A palm-sized walking toy carries a solar panel inside a round two-piece shell; this is the left half. Datum: the panel's tilt axis, x to the tail, y up, z outward from the joint plane.

- The right half has ribbed sockets 3.4 mm deep: for 2.2 mm pins at (-21, 3.9) and (14.5, -14.6), for 1.4 mm pins at (26.7, 7.1) and (-11.7, 23.4).
- It sits on the body's 3 mm square peg at (-7.1, -18.4), z 7 to 10.1. The body enters from below, up to z 7.
- A body fork takes a 3.2 mm boss at (14.5, -14.6).
- A knob 27.6 mm across covers the side; its peg turns on the axis, 4.5 mm across at z 10.6 and 4.6 at z 15.
- The panel holder's ends swing at radius 23.5 mm; its sleeve ends at z 10.4. It tilts from 3° tail up to 59° tail down, where its underside, 7 mm above the axis, meets 4.2 mm bosses on the right half, opposite the 2.2 mm pins.
- Legs turn beyond z 18.6.
- Sunlight must pass. 35 N presses on top; up to 60 °C.
- 100,000 a year.

Light has to reach the panel, so the half is moulded in a clear grade of ABS with a 1 mm wall. Its diameter of 54.5 mm, centred a little behind and above the tilt axis, leaves room for the swinging holder. The side rises to about z 17.3, inside the legs, and a flat seat sunk to z 15 takes the knob.

Everything pulls along z, so the mould needs no slide. The rim is cut away to z 7.3 where the body enters. Behind the cut a 6 mm ring boss holds a square socket with a crush rib on each flat, which grips the peg. At 35 N the peg bears on 3 x 2.8 mm, about 4 MPa.

The four pins stand on solid bosses of 3.2 mm, which also suits the fork. A collar round the axis ends at z 10.6, 0.2 mm from the holder's sleeve, and its bore gives the peg 0.2 mm of play. An annular groove keeps the collar's walls thin.

The model, in CadQuery:

```python
"""Shell left. The origin is on the joint plane, 38.3 mm below the panel's tilt axis; X runs to the tail, Y up and Z outward."""

import math
import cadquery as cq


def polar(origin, distance, angle):
    return (origin[0] + distance * math.cos(math.radians(angle)), origin[1] + distance * math.sin(math.radians(angle)))


def bearing(a, b):
    return math.degrees(math.atan2(b[1] - a[1], b[0] - a[0]))


WALL = 1.0
DRAFT = 1.0
BOSS_DRAFT = 0.6
SHUT_OFF_DRAFT = 3
CRUSH = 0.2  # a pin is this much thicker than the room between its socket's ribs, which it crushes
RIB_CREST, RIB_ROOT, RIB_HEIGHT = 0.1, 0.4, 0.35
PLAY = 0.2  # running clearance on the diameter
LEAD_IN = 0.3
SQUARE_CORNER_R = 0.5
END_ROOM = 0.4  # past the end of a shaft or peg, so that it never holds two halves apart
MODULE = 0.5
LARGE_TEETH = 48
AXLE_TEETH = 18
FRONT_AXLE, REAR_AXLE = (-22, 12.8), (7.5, 12.2)
AXLE_CENTRES = MODULE * (LARGE_TEETH + AXLE_TEETH) / 2
SHORT_SHAFT = polar(FRONT_AXLE, AXLE_CENTRES, bearing(FRONT_AXLE, REAR_AXLE) + math.degrees(math.acos(math.dist(FRONT_AXLE, REAR_AXLE) / 2 / AXLE_CENTRES)))
FIN_HALF = 7
SHELL_PEG = 3
SHELL_PEG_TOP = 10.1
PIN_BOSS_D = 3.2  # the most that a solid boss may be
THIN_PIN_D, THICK_PIN_D = 1.4, 2.2
PIN_LENGTH = 3
SHELL, SHELL_D, SHELL_BULGE, SHELL_FULLNESS = (2, 40.6), 54.5, 19, 2.5
CAP_AXIS = (0, 38.3)  # the shell winds in toward a point below its centre, as a snail's does
SEAT_D, SEAT_Z = 28.4, 15
SHELL_NOTCH_Z, SHELL_NOTCH_ANGLES = FIN_HALF + 0.3, (184, 306)
SHELL_RING_D, COLLAR_D, COLLAR_Z = 6, 10.5, 10.6
COLLAR_LUG, COLLAR_LUG_REACH, COLLAR_LUGS_AT = 0.9, 6.6, 165  # a pair of ribs on the left collar
FRONT_STOP, REAR_STOP = (-21, 42.2), (14.5, 23.7)  # on the right half these two joining bosses also end the panel's tilt; on the left they are thinner and stay clear
RIM_PINS_R, RIM_PINS_AT = 25.2, (11, 123)
SHELL_PINS = [(FRONT_STOP, THICK_PIN_D), (REAR_STOP, THICK_PIN_D), *[(polar(SHELL, RIM_PINS_R, a), THIN_PIN_D) for a in RIM_PINS_AT]]
PEG_D = 4.4
SLEEVE_D = 6.8


def peg(at, d, tip, root, draft=BOSS_DRAFT):
    """A round boss or core along Z: d across at its tip, thicker toward its root."""
    base, way = cq.Vector(*at, tip), cq.Vector(0, 0, root - tip)
    length = abs(root - tip)
    if draft:
        solid = cq.Solid.makeCone(d / 2, d / 2 + length * math.tan(math.radians(draft)), length, base, way)
    else:
        solid = cq.Solid.makeCylinder(d / 2, length, base, way)
    return cq.Workplane(obj=solid)


def pin(at, d, root, tip, lead=LEAD_IN):
    """A parallel pin along Z with a lead-in at its tip."""
    way = math.copysign(1, tip - root)
    return peg(at, d, tip - way * lead, root, 0).union(peg(at, d - lead, tip, tip - way * lead, math.degrees(math.atan(0.5))))


def square_socket(at, width, mouth, floor):
    """A square hole along Z that clears a post of this width and grips it by a crush rib on each flat."""
    plane = cq.Workplane("XY", origin=(*at, mouth))
    depth = floor - mouth
    crest_r = (width - CRUSH) / 2
    crest, root = crest_r - 0.02, crest_r - 0.02 + RIB_HEIGHT
    rib = (
        plane.polyline([(crest, RIB_CREST / 2), (crest, -RIB_CREST / 2), (root, -RIB_ROOT / 2), (root, RIB_ROOT / 2)])
        .close()
        .extrude(depth)
        .cut(plane.circle(crest_r).extrude(depth))
    )
    socket = plane.rect(width + PLAY, width + PLAY).extrude(depth).edges("|Z").fillet(SQUARE_CORNER_R)
    for angle in (0, 90, 180, 270):
        socket = socket.cut(rib.rotate((*at, 0), (*at, 1), angle))
    return socket


def sector(centre, radius, angles, height):
    """The room of a notch that opens toward the parting."""
    start, end = angles
    return (
        cq.Workplane("XY", origin=(0, 0, -0.5))
        .moveTo(*polar(centre, radius, start))
        .threePointArc(polar(centre, radius, (start + end) / 2), polar(centre, radius, end))
        .lineTo(*centre)
        .close()
        .extrude(height + 0.5, taper=SHUT_OFF_DRAFT)
    )


def shell_ring(turn, inset):
    """Centre, radius and height of the shell's section at one place on its profile."""
    big, power = SHELL_D / 2, 2 / SHELL_FULLNESS
    z = SHELL_BULGE * math.sin(turn) ** power
    r = big * math.cos(turn) ** power
    out = cq.Vector((r / big) ** (SHELL_FULLNESS - 1) / big, (z / SHELL_BULGE) ** (SHELL_FULLNESS - 1) / SHELL_BULGE, 0).normalized()
    r -= z * math.tan(math.radians(DRAFT))
    wound = (big - r) / (big - SEAT_D / 2)
    centre = [a + (b - a) * wound for a, b in zip(SHELL, CAP_AXIS)]
    return centre, r - inset * out.x, z - inset * out.y


def shell_form(inset=0.0):
    """One solid half of the shell with the sunk seat for its cap; with an inset, the room inside it."""
    last = math.acos((0.85 * SEAT_D / SHELL_D) ** (SHELL_FULLNESS / 2))
    rings = []
    for k in range(9):
        centre, r, z = shell_ring(last * (k / 8) ** 1.2, inset)
        if inset and k == 0:
            z = -0.3
        ring = cq.Wire.makeCircle(r, cq.Vector(0, 0, 0), cq.Vector(0, 0, 1))
        rings.append(ring.moved(cq.Location((*centre, z), (0, 0, 70))))
    form = cq.Workplane(obj=cq.Solid.makeLoft(rings))
    return form.cut(peg(CAP_AXIS, SEAT_D + 2 * inset, SEAT_Z - inset, SHELL_BULGE, DRAFT))


def shell_notch():
    """Where the body's fin comes in through the rim."""
    return sector(SHELL, SHELL_D / 2 + 2, SHELL_NOTCH_ANGLES, SHELL_NOTCH_Z)


def make_shell_left():
    """The left half, drawn with its open side down."""
    floor = SEAT_Z - WALL

    # the ring that sits on the body's peg
    inside = peg(SHORT_SHAFT, SHELL_RING_D, SHELL_NOTCH_Z, SHELL_BULGE)
    inside = inside.cut(peg(SHORT_SHAFT, SHELL_PEG - 0.6, SHELL_BULGE, SHELL_NOTCH_Z))
    for at, _ in SHELL_PINS:
        inside = inside.union(peg(at, PIN_BOSS_D, 0, SHELL_BULGE))
    inside = inside.intersect(shell_form(WALL / 2))

    half = (
        shell_form()
        .cut(shell_form(WALL))
        .cut(shell_notch())
        .union(inside)
        .cut(square_socket(SHORT_SHAFT, SHELL_PEG, SHELL_NOTCH_Z, SHELL_PEG_TOP + END_ROOM))
        .cut(peg(SHORT_SHAFT, SHELL_PEG - CRUSH - 0.1, SHELL_NOTCH_Z + 0.5, SHELL_NOTCH_Z, 40))
    )
    for at, pin_d in SHELL_PINS:
        half = half.union(pin(at, pin_d, 0, -PIN_LENGTH))

    # the collar round the cap's peg
    lugs = (
        cq.Workplane("XY", origin=(*CAP_AXIS, COLLAR_Z + LEAD_IN))
        .slot2D(2 * COLLAR_LUG_REACH, COLLAR_LUG, COLLAR_LUGS_AT)
        .extrude(floor - COLLAR_Z - LEAD_IN, taper=-BOSS_DRAFT)
    )
    groove = peg(CAP_AXIS, COLLAR_D - 1.8, COLLAR_Z, floor, -DRAFT).cut(peg(CAP_AXIS, SLEEVE_D - 0.2, COLLAR_Z, floor, DRAFT))
    return (
        half.union(peg(CAP_AXIS, COLLAR_D, COLLAR_Z, floor))
        .union(lugs)
        .cut(groove)
        .cut(peg(CAP_AXIS, PEG_D + PLAY + 0.12, COLLAR_Z, SEAT_Z))
    )


result = make_shell_left()
```
